Two antennas have to be held at the tail of a small quadcopter so that neither turns nor pulls out when it is handled. Their round stems are 3.2 mm in diameter and point straight back. They lie 11 mm each side of the centre line, 2.8 mm above the tray.

The tray is 29 mm wide here and ends 5 mm behind two M3 screws, which come up through it 4.5 mm each side of the centre line. The battery's rear face is 9 mm ahead of those screws, and its top is 21 mm above the tray; stay below that. Its soft silicone leads loop back from that face over the front half of this place, the underside of the lower one about 8 mm above the tray. The antennas weigh under 2 g each, so handling is the only real load. They should be replaceable. Outdoor use up to 40 °C, 300 aircraft a year with one of these each.

The two screws that fix the part can also do the gripping. The block is 29 × 10 × 8.5 mm, with a 3.2 mm bore for each stem. A 1 mm slit joins the bores, and a second one runs from its middle up through the top. That leaves two separate jaws, each hinged outside its stem. Tightening a screw draws its jaw down on the stem and the whole clip onto the tray. The block's top stands up to 0.5 mm into the way of the lower battery lead, which bends and rides over it.

PA12 powder printing suits it: the narrow slits need no cutter, and the nylon bends at the hinge without cracking. A jaw closes only a little, so I hold the bores between 3.0 and 3.3 mm; a looser one might not grip. Powder printing can stray by 0.2 to 0.3 mm, more than that band allows, so each bore is tried with 3.0 and 3.3 mm pins: a tight one is opened by hand with a 3.1 mm drill, and a clip that takes the 3.3 mm pin is scrapped.

Hexagonal pockets 3.5 mm deep keep the M3 lock nuts from turning, so a stem is released from below with one key.

The model, in CadQuery:

```python
"""Antenna clip."""

import math

import cadquery as cq

M3_CLEAR = 3.2
NUT_AF = 5.5
COAX_X = 11
CLIP = (29, 10, 8.5)
CLIP_SCREW_X = 4.5
CLIP_POCKET = 3.5
CLIP_BORE_Z, CLIP_SLIT = 2.8, 1  # two slit collars: each screw draws its jaw shut on a stem, and the clip down on the plate
AERIAL_D = 3.2

clip = (
    cq.Workplane("XY")
    .box(*CLIP, centered=(True, True, False))
    .edges("|Z")
    .fillet(3)
    .faces(">Z")
    .chamfer(0.4)
    .faces(">Z")
    .workplane(origin=(0, 0, CLIP[2]))
    .pushPoints([(CLIP_SCREW_X, 0), (-CLIP_SCREW_X, 0)])
    .hole(M3_CLEAR + 0.2)
)

nut_pocket = (
    cq.Workplane("XY")
    .polygon(6, (NUT_AF + 0.3) / math.cos(math.radians(30)))
    .extrude(CLIP_POCKET)
    .rotate((0, 0, 0), (0, 0, 1), 30)
)
for x in (CLIP_SCREW_X, -CLIP_SCREW_X):
    clip = clip.cut(nut_pocket.translate((x, 0, CLIP[2] - CLIP_POCKET)))

bores = (
    cq.Workplane("XZ")
    .pushPoints([(COAX_X, CLIP_BORE_Z), (-COAX_X, CLIP_BORE_Z)])
    .circle(AERIAL_D / 2)
    .extrude(CLIP[1], both=True)
)
slit = (
    cq.Workplane("XY", origin=(0, 0, CLIP_BORE_Z))
    .box(2 * COAX_X, 2 * CLIP[1], CLIP_SLIT)
)
split = (
    cq.Workplane("XY", origin=(0, 0, CLIP_BORE_Z))
    .box(CLIP_SLIT, 2 * CLIP[1], CLIP[2], centered=(True, True, False))
)

result = clip.cut(bores).cut(slit).cut(split)
```
